- One of two load forks of a pallet stacker. When lowered, it fits over a fixed leg. Datum: the carriage's front face, to which it is welded.
- Envelope: 180 mm wide, top 86 mm above the floor, lower edge no lower than 25 mm.
- Leg inside: 120 mm wide, widening to 146 from about 560 mm out; top 75 mm above the floor.
- Two load rollers, 80 mm in diameter and 70 wide, 642 and 746 mm out. They rock up to 4.2 mm higher.
- A cast tip is welded on at 1070 mm; its underside is 40 mm above the floor.
- Two bars, 20 x 40 x 550, stiffen the inside from the root. Outer plates support the first 34 mm.
- Load: 700 kg, spread over 1200 mm.
- 300 a year.

The leg has to disappear inside the fork, so the fork is a channel, open below. I bend it from 6 mm S355 plate: 180 wide, 60 high, with a 14 mm inside radius. Between the stiffening bars 128 mm remain, which clears the leg by 4 mm a side.

The rollers reach the underside of the top plate, and higher when they rock. A 160 x 90 mm window is there for them to rise into. At full rock the risen roller also shifts 0.5 mm along the fork, and would run into the end of a 140 mm window by 0.1 mm. The 160 mm leave the roller 5 mm, and the channel beside the window sees 98 MPa.

The largest moment beyond the outer plates is at their end: 6.87 kN x 566 mm = 3.89 kNm. With the bars the section has 37.6 cm³, so 103 MPa. Where the bars stop, the plain channel sees about the same, a third of the yield strength.

Over the last 120 mm the lower edges rise by 14 mm to meet the cast tip. The top edge at the root has a 4 mm bevel, so that the weld to the carriage goes right through.

The part in build123d (millimetres):

```python
"""Fork. x = 0 is the carriage's front face, z = 0 the fork's lower edge, 26 mm above the floor.

With its stiffening bars the root has 37.6 cm3: 103 MPa at the end of the outer plates under the rated load. The bevelled top edge is welded through and sealed from below.
"""

from build123d import *

WHEELBASE = 1384
FORK_FACE, FORK_L, FORK_W, FORK_H, FORK_T, FORK_R, FORK_TOP, FORK_WINDOW = 690, 1220, 180, 60, 6, 14, 86, (160, 90)
FORK_Z = FORK_TOP - FORK_H
NOSE_L = 150
NOSE_Z = 40
ROOT_BEVEL = 4
CUT = Mode.SUBTRACT
UP = (0, 0, 1)


def rounded(points):
    """A face through corners (u, v) or (u, v, radius)."""
    face = Face(Wire.make_polygon([p[:2] for p in points]))
    for u, v, r in (p for p in points if len(p) > 2 and p[2]):
        face = face.fillet_2d(r, [face.vertices().sort_by_distance((u, v, 0))[0]])
    return face


def outline(*points, mode=Mode.ADD):
    add(rounded(points), mode=mode)


def mirrored(*points, across=1):
    """Half an outline, followed by its image."""
    return [*points, *[tuple(-c if k == across else c for k, c in enumerate(p)) for p in points[::-1]]]


def folded(t, r, *path):
    """The section of sheet t thick with square bends of inside radius r; the metal lies left of the path."""
    ways = [(Vector(b) - Vector(a)).normalized() for a, b in zip(path, path[1:])]
    right, left = [], []
    for p, a, b in zip(path, ways[:1] + ways, ways + ways[-1:]):
        turn = round(a.cross(b).Z)
        q = Vector(p) + Vector(UP).cross(a + b) * (t / (1 + a.dot(b)))
        right.append((*p, {1: r + t, -1: r, 0: 0}[turn]))
        left.append((q.X, q.Y, {1: r, -1: r + t, 0: 0}[turn]))
    outline(*right, *left[::-1])


def fork_channel():
    with BuildPart() as channel:
        with BuildSketch(Plane.YZ):
            folded(FORK_T, FORK_R, *mirrored((FORK_W / 2, 0), (FORK_W / 2, FORK_H), across=0))
        extrude(amount=FORK_L - NOSE_L)
        with BuildSketch():
            with Locations((WHEELBASE - FORK_FACE, 0)):
                RectangleRounded(*FORK_WINDOW, 8)
        extrude(amount=FORK_H, mode=CUT)
        with BuildSketch(Plane.XZ):
            outline((FORK_L - NOSE_L - 120, 0), (FORK_L - NOSE_L, 0), (FORK_L - NOSE_L, NOSE_Z - FORK_Z))
        extrude(amount=FORK_W, both=True, mode=CUT)
    return channel.part


with BuildPart() as fork:
    add(fork_channel())
    with BuildSketch(Plane.XZ):
        outline((0, FORK_H - ROOT_BEVEL), (ROOT_BEVEL, FORK_H), (0, FORK_H))
    extrude(amount=FORK_W, both=True, mode=CUT)

result = fork.part
```
